Where a transformer's coil passes the outer legs of its core, something must insulate the windings from the steel and from each other; each transformer has two such places, so 40,000 pieces are needed a year. From the coil's centre, the bobbin's flanges measure 39.5 mm over their outer faces and end 26.9 mm to the side, while the core's leg starts at 28 mm, in a window 42 mm long; the core is 52 mm high and the flanges 79 mm, with rounded corners of 4 mm. The divider between the windings, 1.95 mm off the middle, has a groove 1.4 mm wide and 3 mm deep, and the coil may reach 130 °C.

Only 1.1 mm lies between flange and steel, so the piece is a 0.9 mm sheet, which leaves 0.2 mm to slide the core in. Flame-retardant glass-filled PA6 fills so thin a wall and stays stiff when hot.

Lips at both ends lap the flanges by 4 mm. They stand 39.7 mm apart, 0.1 mm clear of each flange, and measure 41.5 mm outside, so they still enter the 42 mm window. The lap makes a long way round from wire to core.

A rib 1 mm wide and 2.8 mm deep enters the divider's groove, so no straight gap joins the two windings under the sheet. At 72 mm high, the shroud reaches 10 mm past the core above and below.

All walls point one way, with draft on lips and rib, so a straight-pull tool makes it. Turned over, the same piece fits the other side.

The part in build123d (millimetres):

```python
"""Shroud. A channel in the core's window: its lips lap the flanges and its rib enters the divider.

The origin lies on the sheet's inner face, 26.9 mm to the side of the coil's centre; X runs along the coil's axis,
Z is up, and the lips and the rib point to -Y, toward the coil.
"""

from build123d import *

PLAY = 0.1
FINE_DRAFT = 0.6
PRIMARY_W = 18.8
SECONDARY_W = 14.9
FLANGE_T = 1.1
DIVIDER_T = 3.6
GROOVE_W = 1
GROOVE_DEPTH = 3
BOBBIN_L = PRIMARY_W + DIVIDER_T + SECONDARY_W + 2 * FLANGE_T
DIVIDER_X = (PRIMARY_W - SECONDARY_W) / 2
SHROUD_T, SHROUD_H, SHROUD_LIP = 0.9, 72, 4
SHROUD_W = BOBBIN_L + 2 * (SHROUD_T + PLAY)

with BuildPart() as shroud:
    with BuildSketch(Plane.XZ):
        Rectangle(SHROUD_W, SHROUD_H)
    extrude(amount=-SHROUD_T)
    with BuildSketch(Plane.XZ), GridLocations(SHROUD_W - SHROUD_T, 0, 2, 1):
        Rectangle(SHROUD_T, SHROUD_H)
    extrude(amount=SHROUD_LIP, taper=FINE_DRAFT)
    with BuildSketch(Plane.XZ), Locations((DIVIDER_X, 0)):
        Rectangle(GROOVE_W, SHROUD_H)
    extrude(amount=GROOVE_DEPTH - 2 * PLAY, taper=FINE_DRAFT)

result = shroud.part
```
